Each side of a router's gantry has its own motor and finds home by an inductive switch. The switch needs a steel target on the bed. The two targets also set the gantry square, so each must shift along the travel by at least 3 mm either way and stay put once set.

The bed's side beam has an upright outer face, hollow steel with a 6 mm wall, from 505 to 755 above the floor. The switch's face passes 48.5 out from it, parallel to it. It is 18 high with its middle at 580, and it senses steel at up to 5 mm. The drive's pinion passes too, from 34 out and down to 625 above the floor.

Nothing touches the target in use, but chips fall on it and the gantry shakes it. 240 a year.

The target must bridge 45 mm from beam to switch, and a bent strip does that in one piece. I laser-cut it from 4 mm S235, which the switch senses well, bend it twice into a Z and zinc-plate it. It is 50 mm wide.

The foot lies on the beam. The flag stands parallel to it with its face 45.5 mm out. That leaves 3 mm to the switch, inside its 5 mm range with room for errors.

The foot's screws are at 533 mm above the floor and the flag reaches up to 595. So the flag covers the switch's full height, stays 30 mm below the pinion, and leaves the screws free below it for a key.

Two slots, 13.5 x 5.5 mm, run along the travel. With M5 screws in the beam's wall they allow 4 mm each way for squaring. Two screws 24 mm apart keep the dog from turning as they are tightened.

CAD program (OpenSCAD, mm):

```openscad
// Y dog, from the beam's face midway between the two screws, 533 above the floor: x along the travel, y up, z outward.

$fn = 96;
eps = 0.01;

SKIM = 0.5;
RACK_W = 22;
BED_W = 1550;
SIDE = BED_W / 2;
LEDGE_W = 40 - SKIM;
Y_DOG_W = 50;
Y_DOG_STEPS = [-13, 25, 62];
Y_DOG_SLOT = 13.5;
SENSING_GAP = 3;
Y_DOG_FIX_GRIP = 4;
Y_DOG_FIX_CLEARANCE = 5.5;  // M5
Y_DOG_FIX_PITCH = 24;
COLUMN_X = SIDE + LEDGE_W + RACK_W + 5;
SENSOR = [36, 18, 18];  // it senses through the half of its top that is free of screws

low = Y_DOG_STEPS[0];
step = Y_DOG_STEPS[1];
high = Y_DOG_STEPS[2];
t = Y_DOG_FIX_GRIP;
out = COLUMN_X - SENSOR[2] - SENSING_GAP - SIDE;

function arc(centre, r, from, to, n = $fn / 4) =
    [for (k = [0 : n]) let (a = from + (to - from) * k / n) centre + r * [cos(a), sin(a)]];

// Round-ended slot along x, cut this deep to both sides of z = 0.
module slot(length, width, depth) {
    linear_extrude(2 * depth, center = true)
        hull()
            for (side = [-1, 1])
                translate([side * (length - width) / 2, 0])
                    circle(d = width);
}

// Sheet of thickness t, bent twice at an inner radius of t.
module profile() {
    lower = [step - t, 2 * t];
    upper = [step + 2 * t, out - 2 * t];
    polygon(concat(
        [[low, 0], [low, t]],
        arc(lower, t, -90, 0),
        arc(upper, 2 * t, 180, 90),
        [[high, out], [high, out - t]],
        arc(upper, t, 90, 180),
        arc(lower, 2 * t, 0, -90)
    ));
}

module dog() {
    difference() {
        rotate([90, 0, 90])
            linear_extrude(Y_DOG_W, center = true)
                profile();
        for (side = [-1, 1])
            translate([side * Y_DOG_FIX_PITCH / 2, 0, 0])
                slot(Y_DOG_SLOT, Y_DOG_FIX_CLEARANCE, t + eps);
    }
}

dog();
```
